Part of an underwater inspection vehicle: the lower half of a split clamp that holds a probe arm above the deck. Two are used, 152 mm apart along the arm.

With the arm's axis as datum:
- Arm: anodised aluminium tube, 45 mm across.
- Deck surface: 45 mm below the axis.
- Two M6 bolts come up through the deck, 32.5 mm either side of the axis, and enter the part by 14 mm.
- The clamp's upper half is held by two M6 screws at the same 32.5 mm, entering by 12 mm.
- Worst load, at the front clamp: the arm pulls up with 770 N. At the rear one it presses down with 525 N. Along the arm, 300 N is shared by both.
- Sea water; the tube's coating must not be scratched or set up a cell with other metal.

Volume: 40 a year.

The tube is aluminium under a thin coating, so the clamp is acetal: it doesn't scratch, corrode or make a cell. At 40 a year it is milled from 20 mm plate, with the outline and the half bore in one set-up, then drilled and tapped in a jig.

The block is 78 mm wide, which leaves 6.5 mm outside each screw's axis. Its top stops 0.5 mm below the tube's axis, so the two halves grip the tube before they meet. Under the tube 22.5 mm of solid plastic carries the 525 N.

Each screw line is drilled through and tapped M6 from both ends, 16 mm deep, so the cap's screws and the deck's bolts share one hole. The upward 770 N puts 385 N on each bolt and each cap screw. Over the cap screws' 12 mm of thread that is 385 / (π x 6 x 12) = 1.7 MPa, low enough for plastic threads.

The two screw lines are the block's only holes. No other screw, pin, tie or lead passes through it, so any more would only add drilling.

The model, in build123d:

```python
"""Arm block."""

from math import radians, tan
from build123d import *

DECK_TOP = 60
PROBE_Z = 105
ARM_D = 45
WAND_Z = 112
WAND_D = 22
TERMINATION_Z = 100
TERMINATION_NECK = 30
BLOCKS = {  # split clamps on the deck: bore, height of its axis, thickness, half the screw pitch
    "Arm": (ARM_D, PROBE_Z - DECK_TOP, 20, 32.5),
    "Rod": (WAND_D, WAND_Z - DECK_TOP, 24, 20.5),
    "Tether": (TERMINATION_NECK, TERMINATION_Z - DECK_TOP, 16, 27),
}
BLOCK_GAP, BLOCK_EAR, BLOCK_WALL, BLOCK_RIM, BLOCK_TAP = 0.5, 12, 5.5, 6.5, 16
CLEAR = {3: 3.4, 4: 4.5, 5: 5.5, 6: 6.6, 8: 9, 10: 10.5}  # clearance holes
COARSE = {3: 0.5, 4: 0.7, 5: 0.8, 6: 1, 8: 1.25, 10: 1.5}


def outline(*corners, plane=Plane.XY):
    """A polygon. A corner (u, v, c) is chamfered by c, or rounded by -c where c is negative."""
    points, rounds = [], []
    for k, (u, v, *c) in enumerate(corners):
        here = Vector(u, v)
        if c and c[0] > 0:
            points += [here + (Vector(*corners[j % len(corners)][:2]) - here).normalized() * c[0] for j in (k - 1, k + 1)]
        else:
            points.append(here)
            rounds += [(here, -r) for r in c]
    with BuildSketch(plane, mode=Mode.PRIVATE) as sketch:
        with BuildLine():
            Polyline(*points, close=True)
        make_face()
        for here, r in rounds:
            fillet(sketch.vertices().sort_by_distance(here)[0], r)
    return sketch.sketch


def half_section(*corners):
    """The section of a turned piece, from corners (diameter, z) as for outline."""
    return outline(*[(d / 2, *rest) for d, *rest in corners], plane=Plane.XZ)


def hole(place, d, deep, point=True):
    """A drilled hole that enters at place and runs along its -z."""
    tip = deep + point * d / 2 / tan(radians(59))
    return revolve(half_section((0, 0), (d, 0), (d, -deep), (0, -tip)), Axis.Z, mode=Mode.PRIVATE).moved(place)


SIDES = (-1, 1)


def block_taps(name):
    """The mouths of a foot's M6 holes: for the cap's screws, and for the bolts from under the deck."""
    _, high, _, screw = BLOCKS[name]
    return [Pos(s * screw, y, 0) * Rot(turn, 0, 0) for s in SIDES for y, turn in ((-BLOCK_GAP, -90), (-high, 90))]


name = "Arm"
cap = False

bore, high, thick, screw = BLOCKS[name]
w, ear = screw + BLOCK_RIM, BLOCK_GAP + BLOCK_EAR
with BuildPart() as part:
    with BuildSketch() as side:
        if cap:
            add(outline((-w, BLOCK_GAP), (w, BLOCK_GAP), (w, ear, 1), (-w, ear, 1)))
            Circle(bore / 2 + BLOCK_WALL)
            split(bisect_by=Plane.XZ.offset(-BLOCK_GAP), keep=Keep.BOTTOM)
            fillet([v for v in side.vertices() if abs(v.Y - ear) < 0.01 and abs(v.X) < screw], 3.4)
        else:
            add(outline((-w, -high, 1), (w, -high, 1), (w, -BLOCK_GAP), (-w, -BLOCK_GAP)))
        Circle(bore / 2, mode=Mode.SUBTRACT)
    extrude(amount=thick / 2, both=True)
    with Locations(*[Pos(s * screw, 0, 0) * Rot(90, 0, 0) for s in SIDES]):
        Cylinder((CLEAR[6] if cap else 6 - COARSE[6]) / 2, 4 * high, mode=Mode.SUBTRACT)
    if not cap:
        add([hole(p, 6, BLOCK_TAP, False) for p in block_taps(name)], mode=Mode.SUBTRACT)

result = part.part
```
